Two of these shafts stand on opposite sides of a hoist's load gear and share its torque. Each takes 62 N m from a disc gear and passes it on. That is 16,000 shafts a year.

Depths are from the middle of the load sheave. The shaft turns in two flanged bushes of 12 mm bore, at 22 to 29 mm and at 67.9 to 74.9 mm, with their flanges facing each other. The load gear lies at 32.1 to 56.1 mm, 46.5 mm away: 36 teeth, module 2, 20 degrees, profile shift −0.4. The ratio is 3.6.

The disc gear slides on from the outer end and must sit at 57.5 to 67.5 mm. Its bore is toothed to fit over a 10-tooth, module 2 pinion with profile shift +0.65, cut down to 23 mm across the tips. The tooth load at the load gear is 6.3 kN, or 9.4 kN at proof. Use is slow and occasional, in grease.

The disc gear's bore fits the same tooth form that the load gear needs, so one set of ten teeth does both jobs. A single hobbing pass runs from end to end, and the two portions cannot be out of line with each other. Over the last 10 mm the tips are turned down from 26 to 23 mm. The step this leaves stops the disc gear at its depth, and the outer bush's flange keeps it on.

Ten teeth would be undercut without profile shift. At +0.65 they keep thick roots.

The journals are 11.97 mm. The inner one carries more, because the load gear is nearer to it: 6.3 kN × 27.3 / 45.9 = 3.7 kN, or about 45 MPa on a 12 x 7 mm bush. End play is 0.2 mm at the inner flange and 0.4 mm at the outer.

The shaft is 20MnCr5, turned, hobbed and carburised to 60 HRC for the tooth load, with ground journals.

The part in build123d (millimetres):

```python
"""Pinion shaft."""

from math import acos, atan2, cos, degrees, hypot, pi, radians, sin, tan
from build123d import *

PLATE_IN = 22
PLATE_T = 6
PLATE_OUT = PLATE_IN + PLATE_T
LOAD_PINION = (2, 10, 0.65, 26)
BACKLASH = 0.1
JOURNAL_END = 32
LOAD_GEAR_W = 24
SHEAVE_END = JOURNAL_END + LOAD_GEAR_W
DISC_AT = SHEAVE_END + 1.5
DISC_T = 10
DISC_SPLINE = 23
BUSH_BORE = 12
BUSH_L = 7


def polar(radius, angle, about=(0, 0)):
    return about[0] + radius * cos(radians(angle)), about[1] + radius * sin(radians(angle))


def steps(z, *lengths):
    """Outline (r, z) of a shaft from z on; each length is: diameter, where it ends, and chamfers at its start and end."""
    points = []
    for d, end, *edges in lengths:
        first, last = edges or (0, 0)
        points += [(d / 2 - first, z), (d / 2, z + first), (d / 2, end - last), (d / 2 - last, end)]
        z = end
    return list(dict.fromkeys(points))


def turned(outline, bore=0):
    with BuildPart() as body:
        with BuildSketch(Plane.XZ):
            Polygon((bore / 2, outline[0][1]), *outline, (bore / 2, outline[-1][1]), align=None)
        revolve(axis=Axis.Z)
    return body.part


def toothed(module, teeth, shift, tip, backlash=BACKLASH):
    """Section of a hobbed 20 degree spur gear with a tooth on +x."""
    alpha, pitch_r, corner = radians(20), module * teeth / 2, 0.3 * module
    thick = module * (pi / 2 + 2 * shift * tan(alpha)) - backlash
    deep = module * (1.25 - shift) - corner
    flank = []
    for slope in (pi / 2, radians(45), radians(28), alpha):  # the root fillet that the hob's corner leaves
        x, y = deep / tan(slope) + corner * cos(slope), pitch_r - deep - corner * sin(slope)
        flank.append((hypot(x, y), (thick / 2 + deep * tan(alpha) + corner / cos(alpha) + deep / tan(slope)) / pitch_r - atan2(x, y)))
    for r in [flank[-1][0] + (tip / 2 - flank[-1][0]) * share for share in (0.15, 0.4, 0.7, 1)]:  # the involute
        pressure = acos(pitch_r * cos(alpha) / r)
        flank.append((r, thick / 2 / pitch_r + tan(alpha) - alpha - tan(pressure) + pressure))
    with BuildSketch() as section:
        with BuildLine():
            for k in range(teeth):
                rise, fall, following = ([polar(r, (k + step) * 360 / teeth + way * degrees(a)) for r, a in flank] for step, way in ((0, -1), (0, 1), (1, -1)))
                add([Edge.make_spline(rise), Edge.make_three_point_arc(rise[-1], polar(tip / 2, k * 360 / teeth), fall[-1]),
                     Edge.make_spline(fall), Edge.make_line(fall[0], following[0])])
        make_face()
    return section.sketch


PINION_SHAFT = steps(PLATE_IN, (BUSH_BORE - 0.03, PLATE_OUT + 1.2, 0.5, 0), (LOAD_PINION[3], DISC_AT, 0.5, 0), (DISC_SPLINE, DISC_AT + DISC_T),
                     (BUSH_BORE - 0.03, DISC_AT + DISC_T + BUSH_L, 0, 0.5))
outline = PINION_SHAFT
gear = LOAD_PINION
start = PLATE_OUT
end = DISC_AT + DISC_T

with BuildPart() as shaft:
    add(turned(outline))
    with BuildSketch(Plane.XY.offset(start)):
        Circle(gear[3])
        add(toothed(*gear[:3], gear[3] + 0.2), mode=Mode.SUBTRACT)
    extrude(amount=end - start, mode=Mode.SUBTRACT)

result = shaft.part
```
